This is the centre section of a router table that holds boards down by vacuum, at about 0.7 bar, in a left and a right zone that can be pumped separately and sealed with 8 × 8 mm foam cord. From the panel's centre and top face, its neighbours meet it at 440 mm front and rear; M6 threads lie below at x ±180 and ±540, y ±105 and ±315; 50 mm vacuum pipes come up at x ±75, y 0; a 16 mm locating pin rises at x −611, y −248; and an edge trim of 30 × 30 × 3 mm angle, bonded with 1.5 mm tape, has its outer faces at x ±650 and its top flush. Cross tubes at y ±248 support it under 2000 N through lengthwise steel bearers, 60 × 10 mm, which hold the M6 threads; their tops lie 30 mm below the panel's top face, so 30 mm of depth is free. The shop is dusty and unheated, and 150 are made a year.

A vacuum table must stay flat in an unheated shop and leak little, so I choose 30 mm phenolic laminate and rout it. Its ends run 192 mm past the middle of the cross tubes; 2000 N there gives about 3 MPa in what is left under the grooves.

The top carries grooves 8 mm wide and 5.5 mm deep at 30 mm pitch, 40 lengthwise and 29 across. They spread the vacuum and also hold the cord, which stands 2.5 mm proud for the board to squeeze. The grid is placed so that both 40 mm ports fall on crossings, while all 16 countersunk screws fall on the 22 mm lands, whose faces stay whole around them. The screw heads sit 2 mm deep, clear of the board.

From below, 50.2 mm sockets, 10 mm deep, take the pipes. Rebates 3 mm deep along both sides bring the trim flush. The pin's 17 mm hole leaves only 0.5 mm of laminate beside the rebate, so that edge relies on the trim behind it.

The part in build123d (millimetres):

```python
"""Middle table panel."""

import math
from collections import namedtuple
from functools import cache
from build123d import *

UP = (0, 0, 1)
DOWN = (0, 0, -1)
BOTH = (-1, 1)
Tube = namedtuple("Tube", "w h wall r")
Holes = namedtuple("Holes", "kind size at way depth seat blind", defaults=(0, False))


def row(count, pitch, middle=0):
    return [middle + (k - (count - 1) / 2) * pitch for k in range(count)]


def grid(xs, ys, zs):
    return [(x, y, z) for x in xs for y in ys for z in zs]


def about(*halves):
    return [s * h for h in halves for s in BOTH]


PITCH = {4: 0.7, 5: 0.8, 6: 1, 8: 1.25, 10: 1.5, 16: 2, 20: 2.5}
CLEARANCE = {4: 4.5, 5: 5.5, 6: 6.6, 8: 9, 10: 11, 12: 12.5, 16: 17.5}
COUNTERBORE = {5: 9.5, 6: 11, 8: 14}
COUNTERSINK, DRILL_POINT, RUN_OUT = 2.24, 118, 3  # ISO 10642 head over thread size; degrees; pitches drilled past a blind thread
RISER = Tube(100, 100, 5, 10)
RISER_FRONT = 30
TABLE_W = 1300
TABLE_T = 30
PANEL_L = 880
TABLE_L = 3 * PANEL_L
TABLE_Y, TRIM, TRIM_T = TABLE_L / 2, 30, 3
TAPE_T = 1.5
RISER_YS = row(6, (TABLE_L - 2 * RISER_FRONT - RISER.w) / 5, TABLE_Y)
GRID_PITCH = 30
GROOVE_W = 8
GROOVE_D = 5.5
GROOVE_RUN_OUT = 18
GROOVE_XS, GROOVE_YS = row(40, GRID_PITCH), row(29, GRID_PITCH)
END_GROOVE_YS = GROOVE_YS[2:]  # the end panels keep a plain margin
BEARER_XS = row(4, 360)
PANEL_SCREW_YS = row(4, 210)
PORT_X = 75
MIDDLE_PORT_Y = 0
PORT_D = 40
PIPE_D = 50
PIPE_SINK = 10
SIDE_STOP_X = -611
SIDE_STOP_Y = RISER_YS[2]
STOP_PIN_HOLE = 17
PANEL_HOLES = [Holes("cone", 6, grid(BEARER_XS, PANEL_SCREW_YS, [0]), DOWN, TABLE_T, 2)]
STOP_PIN_WAY = [Holes("plain", STOP_PIN_HOLE, [(SIDE_STOP_X, SIDE_STOP_Y - TABLE_Y, 0)], DOWN, TABLE_T)]


def facing(at, z, x=None):
    return Location(Plane(at, z_dir=z) if x is None else Plane(at, x_dir=x, z_dir=z))


def slab(x, y, z, mode=Mode.ADD):
    """A box between two values on each axis."""
    with Locations((sum(x) / 2, sum(y) / 2, sum(z) / 2)):
        Box(abs(x[1] - x[0]), abs(y[1] - y[0]), abs(z[1] - z[0]), mode=mode)


def round_bar(d, z0, z1, mode=Mode.ADD):
    with Locations((0, 0, (z0 + z1) / 2)):
        Cylinder(d / 2, abs(z1 - z0), mode=mode)


def bore(d, z0, z1):
    round_bar(d, z0, z1, Mode.SUBTRACT)


def point_height(d):
    return d / 2 / math.tan(math.radians(DRILL_POINT / 2))


def drill(table):
    """Cuts the holes of a table; threads are plain, at their major diameter."""
    top = (Align.CENTER, Align.CENTER, Align.MAX)
    for h in table:
        d = CLEARANCE[h.size] if h.kind in ("pass", "sunk", "cone") else h.size
        with Locations(*[facing(p, -Vector(h.way)) for p in h.at]):
            bore(d, 0, -h.depth)
            if h.kind == "sunk":
                bore(COUNTERBORE[h.size], 0, -h.seat)
            if h.kind == "cone":
                rim = COUNTERSINK * h.size / 2 + h.seat
                Cone(d / 2, rim, rim - d / 2, align=top, mode=Mode.SUBTRACT)
            if h.blind:
                core, floor = d - PITCH[h.size], h.depth + RUN_OUT * PITCH[h.size]
                bore(core, -h.depth, -floor)
                with Locations((0, 0, -floor)):
                    Cone(0, core / 2, point_height(core), align=top, mode=Mode.SUBTRACT)


def groove_grid(ys, run_out):
    """The grooves of a panel: at the front the lengthwise ones may run out past the field of square lands."""
    with BuildSketch() as field:
        with Locations(*grid(GROOVE_XS, [(ys[0] - run_out + ys[-1]) / 2], [0])):
            SlotCenterToCenter(ys[-1] - ys[0] + run_out, GROOVE_W, rotation=90)
        with Locations(*grid([0], ys, [0])):
            Rectangle(2 * GROOVE_XS[-1], GROOVE_W)
    return field.sketch


def table_panel(port_y, trimmed, table):
    """A panel with two vacuum zones, its top on z = 0; trimmed: the edge trim runs along its front too."""
    half, front = TABLE_W / 2 - TRIM_T - TAPE_T, -PANEL_L / 2
    grooves = groove_grid(END_GROOVE_YS, GROOVE_RUN_OUT) if trimmed else groove_grid(GROOVE_YS, 0)
    with BuildPart() as panel:
        slab(about(half), (front + (TRIM_T + TAPE_T) * trimmed, -front), (-TABLE_T, -TRIM_T))
        slab(about(TABLE_W / 2 - TRIM), (front + TRIM * trimmed, -front), (-TRIM_T, 0))
        drill(table)
        with Locations(*grid(about(PORT_X), [port_y], [0])):
            bore(PORT_D, 0, -TABLE_T)
            bore(PIPE_D + 0.2, PIPE_SINK - TABLE_T, -TABLE_T)
        extrude(grooves, -GROOVE_D, dir=UP, mode=Mode.SUBTRACT)
    return panel.part


@cache
def make_middle_table_panel():
    return table_panel(MIDDLE_PORT_Y, False, PANEL_HOLES + STOP_PIN_WAY)


result = make_middle_table_panel()
```
